Forty drilling rigs a year need a roof for the operator's cab that also closes the top of its front, in rain and under a heavy overhead guard. The side walls are 930 mm apart over their outer faces; their top edge runs level for 1530 mm from the back wall to a virtual front corner, turns down there with a 120 mm radius, and follows a front that leans back 4 degrees, where the windscreen's frame ends 202 mm below that corner. The 230 kg guard stands on four 48.3 mm tubes, 200 and 1350 mm behind the corner and 400 mm either side of the middle; its centre of mass is about 680 mm behind the corner.

One sheet covers both the roof and the brow above the windscreen, so there is no seam at the corner where rain runs forward. It is S355, 4 mm thick, laser-cut as a rectangle about 1.69 m long and rolled to a 120 mm inside radius through 86 degrees. About 90 mm of flat remains below the bend for the joint with the windscreen's frame.

The sheet lies on the edges of the side walls and is as wide as they are over their outer faces. Its long edges are welded there from outside.

The guard's weight lies forward of the tubes' middle, so each front tube brings down about 0.66 kN and each rear one 0.47 kN. The tubes stand 37 mm inside the side walls, so the load goes almost straight into them and the sheet needs no ribs. What a falling object does to the roof is still to be tested.

The model, in FreeCAD:

```python
"""Cab roof, drawn from the side in the rig's coordinates: x runs back, y up and z across the cab.

The virtual front corner of the side walls is at x = -1400, y = 2980.
"""

from math import atan2, cos, degrees, radians, sin, tan

import FreeCAD as App
import Part
from FreeCAD import Vector

PANEL = 4
SKIN = 12
DECK_Z = 1480
CAB_FRONT = -1510
DECK_IN = 570
DECK_OUT = 1500
DECK_W = DECK_OUT - DECK_IN
CAB_Z = DECK_Z + SKIN
CAB_R = 120
CAB = [Vector(CAB_FRONT, CAB_Z), Vector(215, CAB_Z), Vector(130, 2980), Vector(-1400, 2980)]


def polar(r, angle, at=Vector(0, 0)):
    return at + Vector(r * cos(radians(angle)), r * sin(radians(angle)))


def heading(a, b):
    return degrees(atan2(b.y - a.y, b.x - a.x))


SCREEN_TOP = polar(1290, heading(CAB[0], CAB[3]), CAB[0])
ROOF = [SCREEN_TOP, CAB[3], CAB[2]]
path = ROOF
t = PANEL
r = CAB_R
width = DECK_W

slope = heading(*path[:2])
bend = path[1] + Vector(r * tan(radians(slope / 2)), -r)  # centre of the bend
first, last = polar(t, slope + 90, path[0]), polar(t, 90, path[-1])

inner = [polar(r, a, bend) for a in (slope + 90, slope / 2 + 90, 90)]
outer = [polar(r + t, a, bend) for a in (90, slope / 2 + 90, slope + 90)]

profile = Part.Wire([
    Part.LineSegment(path[0], inner[0]).toShape(),
    Part.Arc(*inner).toShape(),
    Part.LineSegment(inner[-1], path[-1]).toShape(),
    Part.LineSegment(path[-1], last).toShape(),
    Part.LineSegment(last, outer[0]).toShape(),
    Part.Arc(*outer).toShape(),
    Part.LineSegment(outer[-1], first).toShape(),
    Part.LineSegment(first, path[0]).toShape(),
])

result = Part.Face(profile).extrude(Vector(0, 0, width))
Part.show(result)
```
